- The hub of a toy catapult's arm: it carries the arm on its axle.
- Datum: the axle's centre; x along the arm toward the cup, z up from the arm.
- Axle: a fixed 5 mm dowel across the arm.
- Arm strip: 3 mm thick, 15 mm wide, underside at z = 5. It has a round-ended opening, 12.2 x 5.2 mm, long side along x, centred over the axle. The strip's position along x must be exact, since it sets the length of the tail.
- Below: a flat plate, 10 mm under the axle. The arm swings from 13 degrees below parallel with that plate to 58 degrees above it, and the block must not touch it. At the top the strip's tail strikes the plate's edge, which ends the swing.
- Load: up to 25 N from the axle, upward, at each throw.
- Cup 200 mm out, so side play matters.
- 20,000 yearly, glued by a child.

The axle wants a long bearing across the arm, and the strip is only 3 mm thick. So the hub is a solid maple block, 15 mm wide like the strip, with a 5.4 mm hole through its full width. The 0.4 mm of play over 15 mm still lets the cup move about 5 mm to either side.

The block is 25 mm long and 10 mm high, with the axle in the middle, which brings its top to the strip's underside. A round-ended tenon, 12 x 5 mm and 3 mm high, drops into the strip's opening and fixes the tail's length without measuring. During the push the axle presses the block up against the strip, and the glue is not pulled. When the tail strikes the plate's edge, the axle pulls the block down instead. Even 100 N there would put only 0.3 MPa on the 317 mm² of glued face, which wood glue bears easily.

The rear end is cut at 35 degrees. With the arm fully up, a square end would reach 13.3 mm below the axle, and the plate is at 10. The mitred end stays about 2 mm clear.

The blank is sawn from planed strip with its grain along the arm. The tenon is milled and the hole drilled.

The part in build123d (millimetres):

```python
"""Pivot block. The origin is the axle's centre and x runs toward the cup, but the part lies on its side: -y is the brief's up, and z runs across the arm."""

from math import radians, tan
from build123d import *

PLY = 3
RUNNING_HOLE = 5.4
ARM_WIDTH, PIVOT_BLOCK = 15, (25, 10)
BLOCK_TENON = (12, 5)  # it sets the block in the arm strip, and so the tail's length
BLOCK_MITRE = 35  # the pivot block's back end, cut to clear the plate below

with BuildPart() as block:
    with BuildSketch():
        end, side = PIVOT_BLOCK[0] / 2, PIVOT_BLOCK[1] / 2
        Polygon((-end, -side), (end, -side), (end, side), (2 * side * tan(radians(BLOCK_MITRE)) - end, side), align=None)
    extrude(amount=ARM_WIDTH / 2, both=True)
    with BuildSketch(Plane.XZ.offset(side)):
        SlotOverall(*BLOCK_TENON)
    extrude(amount=PLY)
    Hole(RUNNING_HOLE / 2)

result = block.part
```
